- Closes the sloping top of a motor's connection box; taken off by fitters on site.
- Datum: the joint plane, u along the slope from the front edge, v from the middle, in mm.
- Box joint: 91.4 x 56; M4 threads at u 17 and 64, v ±22.3; a 4.3 hole, 4.5 deep, at u 40, v +22.3.
- A flat gasket keeps lid and box 0.8 apart, so the lid needs an earth braid of its own: an M5 ring terminal near u 55, v 0, with 10 of thread.
- Stiff 3.6 leads bend forward under the middle and need headroom.
- The joint slopes 40°, its front edge 66 above the motor; nothing may stand more than 80 above the motor.
- Coolant spray, IP65. It must not go on the wrong way round.
- 2,000 a year.

A thin domed shape with countersinks suits pressure die casting: A380, 3 mm walls (2.3 round the screws' scoops), 3° of draft on the dome, and almost nothing left to machine.

The flange is 6 thick, to press the gasket evenly between only four screws. The dome rises to 33 above the lid's underside between u 47 and 63, over the bending leads. On the 40° slope its top is still about 62 above the motor, so the front edge, at 67, is the highest point.

The countersunk screws sit in round scoops cut into the dome's flanks, which leave room for the key. A cast peg on one side enters the box's hole, so the lid seats one way only.

A boss under the dome takes the earth screw. Its face is 17 above the lid's underside, so 11 of thread and the drill's point still leave 2 of metal under the outer skin. Facing and tapping that boss is the only machining.

The model, in CadQuery:

```python
"""Box lid. X is u and Y is v; Z = 0 is the lid's underside, 0.8 above the box's joint plane."""

from math import cos, radians, tan
import cadquery as cq

DRAFT = 2                      # degrees, on cast walls
TAP_DRILL = {3: 2.5, 4: 3.3, 5: 4.2, 6: 5, 8: 6.8, 12: 10.2}
PITCH = {3: 0.5, 4: 0.7, 5: 0.8, 6: 1, 8: 1.25, 12: 1.75}
DRILL_POINT = 140
DIE_R = 0.6
BOX_L = 70
BOX_W = 56
BOX_H = 66
BOX_SLOPE = 40
BOX_CHEEK = 42
BOX_R = 4
JOINT_L = BOX_L / cos(radians(BOX_SLOPE))
CAP_T, CAP_WALL, CAP_DOME_W, CAP_DRAFT = 6, 3, 44, 3
CAP_DOME = ((13, CAP_T), (47, 33), (63, 33), (86, CAP_T))     # along the joint, above the lid's underside
CAP_SCREW_ROW = 22.3
CAP_SCREWS = [(u, v) for u in (17, 64) for v in (-CAP_SCREW_ROW, CAP_SCREW_ROW)]
CAP_SINK_D = 9
SCOOP_D = 10
CAP_KEY_AT, CAP_KEY_D, CAP_KEY_H = (40, CAP_SCREW_ROW), 3.8, 4.5    # a cast peg on one side, so that the lid seats one way round only
CAP_EARTH_AT, CAP_EARTH_SEAT, CAP_EARTH_D, CAP_EARTH_TAP = (55, 0), 17, 10, 11    # boss for the lid's earth strap


def drill_depth(d, thread):
    """How deep the full tap drill goes for a blind thread."""
    return thread + 2.5 * PITCH[d]


def tapped_hole(d, thread):
    """A hole from the origin down -Z, with its pilot hole and the drill's point."""
    core, core_depth = TAP_DRILL[d], drill_depth(d, thread)
    return (
        cq.Workplane("XZ")
        .polyline([
            (0, 0), (d / 2, 0), (d / 2, -thread), (core / 2, -thread), (core / 2, -core_depth),
            (0, -core_depth - core / 2 / tan(radians(DRILL_POINT / 2))),
        ])
        .close()
        .revolve(360, (0, 0), (0, 1))
    )


def roots(part, height):
    """The edges at which bosses rise from the level face at this height."""
    level = part.faces("|Z").filter(lambda f: abs(f.Center().z - height) < 0.01)
    return [edge for face in level.vals() for wire in face.innerWires() for edge in wire.Edges()]


def lean(height, angle=DRAFT):
    return height * tan(radians(angle))


def scoops(radius, base):
    """Drafted cones over the screws, widening upwards from this height."""
    cone = cq.Solid.makeCone(radius, radius + lean(BOX_CHEEK, CAP_DRAFT), BOX_CHEEK, cq.Vector(0, 0, base))
    return cq.Workplane("XY").pushPoints(CAP_SCREWS).eachpoint(lambda loc: cone.moved(loc))


def cap_dome(inset):
    """The lid's dome, or with the wall as inset the room under it."""
    (front, base), *_, (rear, _) = CAP_DOME
    side = (
        cq.Workplane("XZ", origin=(0, BOX_W, 0))
        .polyline([(front - lean(base + 5, 5), -5), *CAP_DOME, (rear + lean(base + 5, 5), -5)])
        .close()
    )
    if inset:
        side = side.offset2D(-inset, "intersection")
    dome = side.extrude(2 * BOX_W)
    if inset:
        dome = dome.edges("|Y").filter(lambda e: 0 < e.Center().z < CAP_T + 1).fillet(CAP_WALL)
    dome = dome.edges("|Y and >Z").fillet(CAP_WALL + 1 - inset)
    dome = dome.intersect(
        cq.Workplane("XY").rect(3 * JOINT_L, CAP_DOME_W - 2 * inset).extrude(BOX_H, taper=CAP_DRAFT)
    )
    return (
        dome.faces("<Y or >Y").edges()
        .filter(lambda e: e.Center().z > CAP_T + 1)
        .fillet(3 if not inset else 0.8)
    )


def cap_hollow(stock=0):
    """The room under the dome, less the walls of the scoops and the earth boss."""
    boss = cq.Solid.makeCone(
        CAP_EARTH_D / 2, CAP_EARTH_D / 2 + lean(BOX_CHEEK, CAP_DRAFT), BOX_CHEEK,
        cq.Vector(*CAP_EARTH_AT, CAP_EARTH_SEAT - stock),
    )
    hollow = cap_dome(CAP_WALL).cut(scoops(SCOOP_D / 2 + 2, 0)).cut(cq.Workplane(obj=boss))
    return hollow.newObject(roots(hollow, CAP_DOME[1][1] - CAP_WALL)).fillet(DIE_R)


def cap_casting(stock=0):
    """The lid as cast; stock is what the earth boss keeps for facing."""
    # flange, bevelled so that it ends flush with the box's top and back
    flange = (
        cq.Workplane("XZ", origin=(0, BOX_W, 0))
        .polyline([
            (1, 0), (JOINT_L - 1, 0), (JOINT_L - 1.2, 1.5),
            (CAP_DOME[-1][0] + 1, CAP_T), (CAP_T + 1.5, CAP_T), (1.2, 1.5),
        ])
        .close()
        .extrude(2 * BOX_W)
    )
    plate = cq.Sketch().rect(JOINT_L, BOX_W).vertices().fillet(BOX_R).reset()
    flange = flange.intersect(
        cq.Workplane("XY", origin=(JOINT_L / 2, 0, 0)).placeSketch(plate).extrude(CAP_T, taper=DRAFT)
    )
    lid = flange.union(cap_dome(0))
    lid = lid.newObject(roots(lid, CAP_T)).fillet(DIE_R)
    lid = lid.cut(cap_hollow(stock))
    # scoops and countersinks for the screws
    lid = (
        lid.cut(scoops(SCOOP_D / 2, CAP_T))
        .copyWorkplane(cq.Workplane("XY", origin=(0, 0, CAP_T)))
        .pushPoints(CAP_SCREWS)
        .cskHole(4.5, CAP_SINK_D, 90)
    )
    # peg
    peg = cq.Solid.makeCone(
        CAP_KEY_D / 2, CAP_KEY_D / 2 - lean(CAP_KEY_H, 2 * CAP_DRAFT), CAP_KEY_H,
        cq.Vector(*CAP_KEY_AT, 0), cq.Vector(0, 0, -1),
    )
    return lid.union(cq.Workplane(obj=peg))


earth_hole = (
    tapped_hole(5, CAP_EARTH_TAP)
    .rotate((0, 0, 0), (1, 0, 0), 180)
    .translate((*CAP_EARTH_AT, CAP_EARTH_SEAT))
)

result = cap_casting().cut(earth_hole)
```
